- A ball bearing at the rear of a servo motor must slide along its seat as the shaft warms. This part is that seat.
- Datum: the front end of the seat.
- Bearing: outer ring 35 mm across and 11 mm wide, entering from the front. It needs about 0.01 mm of play.
- Spring washers: 34.5 mm across, in the same bore behind the bearing, 2 mm high as fitted.
- Bracket: a cast aluminium hub 44.5 mm outside, with a floor at 13 mm. Its bore will be cut to H7 at the size you choose.
- Load: 171 N across, turning up to 6,000 rpm.
- The part must stay tight in the bracket from 20 to 110 °C.
- Yearly need: 20,000.

The ring creeps and slides, which would wear aluminium, so the seat is C45 steel, turned from tube.

A wall of 1.5 mm puts the outside at 38 mm nominal and leaves the hub most of its metal. The outside is made 0.07 mm larger than that. An H7 bore can take 0.025 mm of it, and heating by 90 K takes 10·10⁻⁶ · 38 · 90 = 0.034 mm, so about 0.01 mm of grip remains at 110 °C.

Pressing in closes the bore, so it is honed to 35.01 mm afterwards, in the bracket. The length of 13 mm covers both bearing and springs. A slim lead-in outside at the rear starts the press fit; one inside at the front guides the bearing.

CAD program (build123d, mm):

```python
"""Bearing sleeve. Pressed into the rear bracket, and still 0.01 tight at 110 C. Its bore is honed to H5 in place; drawn at that size"""

from build123d import *

LEAD_IN = 0.4
REAR_BEARING, REAR_BEARING_X = (15, 35, 11, 21.4), 91  # 6202
WAVE_GAP = 2
REAR_X = 82
SLEEVE_D, SLEEVE_FIT, SLEEVE_BORE = 38, 0.07, REAR_BEARING[1] + 0.01  # steel seat of the sliding bearing
REAR_HUB_Z = REAR_BEARING_X - REAR_X
REAR_FLOOR_Z = REAR_HUB_Z + REAR_BEARING[2] + WAVE_GAP
SLEEVE_L = REAR_FLOOR_Z - REAR_HUB_Z


def section(points):
    """Half section of a round piece, from (radius, z) corners."""
    with BuildSketch(Plane.XZ) as half:
        with BuildLine():
            Polyline(*points, close=True)
        make_face()
    return half.sketch


r, bore = (SLEEVE_D + SLEEVE_FIT) / 2, SLEEVE_BORE / 2
with BuildPart() as sleeve:
    revolve(section([(bore + LEAD_IN, 0), (r, 0), (r, SLEEVE_L - 1), (r - LEAD_IN, SLEEVE_L), (bore, SLEEVE_L), (bore, 1)]), Axis.Z)

result = sleeve.part
```
